This part squeezes a 16 mm² cable onto a contactor's copper contact. The contact ends in a flat tail 10.4 mm wide, 2.5 mm thick and 11 mm long, behind a 12 mm wide shoulder. Take the tail's underside as datum. The plastic deck lies 2 mm below it, and the room is 19.5 mm wide. On the tail lies the cable's crimped end, 5.5 mm square, and on that a loose steel saddle 1.2 mm thick. An M6 x 12 screw presses down on the saddle from the front, tightened to 2.5 N m. A cover lies 26.5 mm above the datum, with a hole for the driver. The joint carries 63 A, warms and cools daily, and must not work loose. Each contactor has eight and each panel two contactors: 8,000 a year.

The screw needs something to pull against that also holds the tail, so the clamp is a closed cage round tail, cable and saddle. It is a 2 mm steel strip, stamped and folded to a box 16.4 mm wide, 18.5 high and 11 long. At 8,000 a year the tool pays. The floor just fills the 2 mm under the tail, and its flat between the bends is 10.4 mm wide.

The strip's ends overlap in the roof and the M6 thread runs through both. That gives 4 mm of thread where one layer gives 2. The layers start 0.05 mm apart and spring against the screw, which locks it.

At 2.5 N m the screw pulls about 2.5 / (0.2 x 0.006) = 2.1 kN. Beside the thread only 5 mm of each layer's width is left, and bending over the 12.4 mm opening makes about 480 MPa even if the bends hold both ends stiffly. Soft DC01 would yield, so the cage is case-hardened, then zinc plated. Plating leaves hydrogen in the hard case, which can then crack under the screw's steady pull and loosen the joint. So the cages must be baked at about 200 °C for at least 4 hours, begun within 4 hours of plating.

CAD program (build123d, mm):

```python
"""Main clamp. z = 0 is the plastic deck, 2 mm below the tail's underside; the screw comes in from +z."""

from collections import namedtuple
from functools import cache
from build123d import *

Clamp = namedtuple("Clamp", "w l h t thread screw head head_h")
MAIN_CLAMP = Clamp(16.4, 11, 18.5, 2, 6, 12, 10.5, 3.3)
CLAMP_LAP_GAP = 0.05
SIDES = (1, -1)
CUT = Mode.SUBTRACT


def disc(d, at=(0, 0)):
    with BuildSketch() as sketch:
        with Locations(at):
            Circle(d / 2)
    return sketch.sketch


def outline(points):
    points = list(points)
    if sum(a[0] * b[1] - b[0] * a[1] for a, b in zip(points, points[1:] + points[:1])) < 0:
        points.reverse()
    with BuildSketch() as sketch:
        Polygon(*points, align=None)
    return sketch.sketch


def folded(points, t, r=None):
    """Section of a sheet t thick, bent at the corners of its middle line, inside radius r."""
    r, points = r or t, [Vector(*p) for p in points]
    ways = [(b - a).normalized() for a, b in zip(points, points[1:])]
    normals = [Vector(-w.Y, w.X) * (t / 2) for w in ways]
    shifts = [normals[0], *((a + b) / (1 + a.dot(b) / a.dot(a)) for a, b in zip(normals, normals[1:])), normals[-1]]
    left, right = ([p + s * side for p, s in zip(points, shifts)] for side in SIDES)
    with BuildSketch() as sketch:
        add(outline((p.X, p.Y) for p in right + left[::-1]))
        for n in range(1, len(points) - 1):
            corners = (left[n], right[n]) if ways[n - 1].cross(ways[n]).Z > 0 else (right[n], left[n])
            for corner, radius in zip(corners, (r, r + t)):
                fillet(sketch.vertices().sort_by_distance(corner)[0], radius)
    return sketch.sketch


def pad(sketches, start, end, plane=Plane.XY, draft=0, mode=Mode.ADD, blend=0):
    """Extrudes one sketch or several between two levels over a plane; draft narrows them toward the end, whose edges are rounded to `blend`."""
    solids = []
    for sketch in sketches if isinstance(sketches, list) else [sketches]:
        for face in sketch.faces():
            solid = Solid.extrude(face, (0, 0, abs(end - start)))
            if draft:
                solid = solid.draft(solid.faces() - solid.faces().filter_by(Plane.XY), Plane.XY, draft)
            if blend:
                solid = solid.fillet(blend, solid.edges().group_by(Axis.Z)[-1])
            solids.append(plane.offset(start).location * (solid if end > start else solid.mirror(Plane.XY)))
    add(solids, mode=mode)


def cut(sketches, start, end, plane=Plane.XY, draft=0, blend=0):
    pad(sketches, start, end, plane, draft, CUT, blend)


def cage(clamp):
    """A strip folded to a box that the conductor enters along y, and case-hardened. The thread runs through both lapped ends, which spring apart and lock the screw."""
    x, floor, roof = (clamp.w - clamp.t) / 2, clamp.t / 2, clamp.h - clamp.t / 2
    lap = roof - clamp.t - CLAMP_LAP_GAP
    line = [(0.9 * clamp.t - x, lap), (x, lap), (x, floor), (-x, floor), (-x, roof), (x, roof)]
    with BuildPart() as box:
        pad(folded(line, clamp.t, clamp.t / 2), -clamp.l / 2, clamp.l / 2, Plane.XZ)
        cut(disc(clamp.thread), lap - floor, clamp.h)
    return box.part


@cache
def make_main_clamp():
    return cage(MAIN_CLAMP)


result = make_main_clamp()
```
